This is the main shell of a drone's tilting camera ball. From the ball's centre, x points where the cameras look, y along the tilt axis to the left, z up. It swings between arms whose inner faces lie at y = ±61 mm, under a plate at z = 89 mm. On the left a motor unit 60 mm across sits inside with its face at y = 55 mm, held by four M3 screws on a 52 mm circle; its 30 mm shaft passes out. On the right an 8 × 22 × 7 mm bearing runs on a fixed pin. A camera plate screws on at x = −38 mm, at y = ±26, z = ±44 mm. The front cover joins at x = 44 mm, with screws at y and z = ±43 mm. Tilt runs from 20° up to 90° down; a peg on the right arm, 6 mm across, 3 mm high and 45 mm above the axis, must stop it against 0.5 N m. Twenty a year.

Bosses, a bearing seat and a curved groove in one hollow shell, 20 times a year, point to nylon powder printing in PA12.

The shell is a sphere of 80 mm radius with a 2 mm wall, cut flat at y = ±60 mm, which leaves 1 mm to each arm. The flats are 5 mm thick. A 76 mm recess, 2 mm deep, sinks the motor's screw heads clear of the arm.

The bearing is glued into a 28 mm boss. The camera plate and the motor go in through the open front. Slanted ribs tie the front screw posts to the shell.

The stop is a groove 8 mm wide and 3 mm deep at 45 mm radius, 116° long. With the peg's play it ends about 4° past each end of the range, so the controller stops first. At 0.5 N m the peg presses with 11 N. A side slot lets the peg in when the ball looks 40° down.

CAD program (FreeCAD, mm):

```python
"""Ball body."""

import math
import FreeCAD as App
import Part
from FreeCAD import Vector

BOND = 0.18
CLEAR = {2.2: 2.5, 2.5: 2.9, 2.9: 3.3, 3: 3.4, 4: 4.5, 5: 5.5, 6: 6.6, 8: 8.2}  # clearance holes
PILOT = {2.2: 1.7, 2.9: 2.3}  # for tapping screws
WHEEL_BEARING = (8, 22, 7)
BALL_R = 80
BALL_WALL = 2
BALL_SIDE = 60
BALL_SPLIT = 44
DRAWN_TILT = 40
TILT_UP, TILT_DOWN, TILT_SPARE = 20, 90, 3  # the controller's range, and how much further the stop groove runs each way
STOP_R = 45
STOP_GROOVE = (8, 3)
ARM_IN = 61
CAMERA_X = -38
CAMERA_BOLTS = (26, 44)
FACE_BOLTS = 43
SHAFT_OUT = 6
MOUNT_PCD = 52
TILT_FACE = ARM_IN - SHAFT_OUT
NX = (-1, 0, 0)
PY = (0, 1, 0)
SIDES = (1, -1)


def block(x0, x1, y0, y1, z0, z1):
    return Part.makeBox(abs(x1 - x0), abs(y1 - y0), abs(z1 - z0), Vector(min(x0, x1), min(y0, y1), min(z0, z1)))


def rod(d, start, way, length):
    return Part.makeCylinder(d / 2, length, Vector(*start), Vector(*way))


def corners(x, y, x0=0, y0=0):
    return [(x0 + i * x, y0 + j * y) for i in SIDES for j in SIDES]


def circle_of(count, d, start=0):
    return [(d / 2 * math.cos(a), d / 2 * math.sin(a)) for a in (math.radians(start + k * 360 / count) for k in range(count))]


def side_holes(pcd, d, y, way, depth, start=45):
    return [rod(d, (x, y, z), (0, way, 0), depth) for x, z in circle_of(4, pcd, start)]


def ball(radius):
    """A sphere with its poles on the tilt axis."""
    return Part.makeSphere(radius).rotated(Vector(0, 0, 0), Vector(1, 0, 0), 90)


def ball_shell(x0, x1, front):
    outer = ball(BALL_R).common(block(x0, x1, -BALL_SIDE, BALL_SIDE, -90, 90))
    inner = ball(BALL_R - BALL_WALL).common(block(-90, front, -TILT_FACE, TILT_FACE, -90, 90))
    return outer.cut(inner)


def stop_groove():
    half = STOP_GROOVE[0] / 2
    start = math.radians(90 - TILT_UP - TILT_SPARE)
    end = start + math.radians(TILT_UP + TILT_DOWN + 2 * TILT_SPARE)

    def at(r, a, along=0):
        return Vector(r * math.cos(a) - along * math.sin(a), -BALL_SIDE, r * math.sin(a) + along * math.cos(a))

    middle = (start + end) / 2
    track = Part.Wire([
        Part.Arc(at(STOP_R + half, start), at(STOP_R + half, middle), at(STOP_R + half, end)).toShape(),
        Part.Arc(at(STOP_R + half, end), at(STOP_R, end, half), at(STOP_R - half, end)).toShape(),
        Part.Arc(at(STOP_R - half, end), at(STOP_R - half, middle), at(STOP_R - half, start)).toShape(),
        Part.Arc(at(STOP_R - half, start), at(STOP_R, start, -half), at(STOP_R + half, start)).toShape(),
    ])
    slot = Part.Face(track).extrude(Vector(0, STOP_GROOVE[1], 0))
    way_in = Part.makeBox(BALL_R - STOP_R, STOP_GROOVE[1], STOP_GROOVE[0], Vector(STOP_R, -BALL_SIDE, -half))
    way_in = way_in.rotated(Vector(0, 0, 0), Vector(0, 1, 0), -(90 + DRAWN_TILT))  # the peg's way in
    return slot.fuse(way_in).removeSplitter()


recess = TILT_FACE + 3
inside = ball(BALL_R - 1)

body = ball_shell(-90, BALL_SPLIT, 90)
body = body.fuse([rod(8, (CAMERA_X, y, z), NX, 30).common(inside) for y, z in corners(*CAMERA_BOLTS)])
body = body.fuse([rod(10, (BALL_SPLIT, y, z), NX, 16).common(inside) for y, z in corners(FACE_BOLTS, FACE_BOLTS)])
body = body.removeSplitter()
body = body.fuse([rod(8, (BALL_SPLIT - 12, y, z), (0, y, z), 14).common(inside) for y, z in corners(FACE_BOLTS, FACE_BOLTS)])
body = body.fuse(rod(28, (0, -recess, 0), PY, WHEEL_BEARING[2] + 2))

body = body.cut([rod(76, (0, side * recess, 0), (0, side, 0), 5) for side in SIDES])
body = body.cut([rod(33, (0, 50, 0), PY, 20), *side_holes(MOUNT_PCD, CLEAR[3], 50, 1, 20, 0)])
body = body.cut([rod(WHEEL_BEARING[1] + 2 * BOND, (0, -recess, 0), PY, WHEEL_BEARING[2]), rod(19, (0, -recess, 0), PY, 12)])
body = body.cut([rod(PILOT[2.9], (CAMERA_X, y, z), NX, 9) for y, z in corners(*CAMERA_BOLTS)])
body = body.cut([rod(PILOT[2.2], (BALL_SPLIT, y, z), NX, 7) for y, z in corners(FACE_BOLTS, FACE_BOLTS)])
body = body.cut(stop_groove())

result = body
Part.show(result)
```
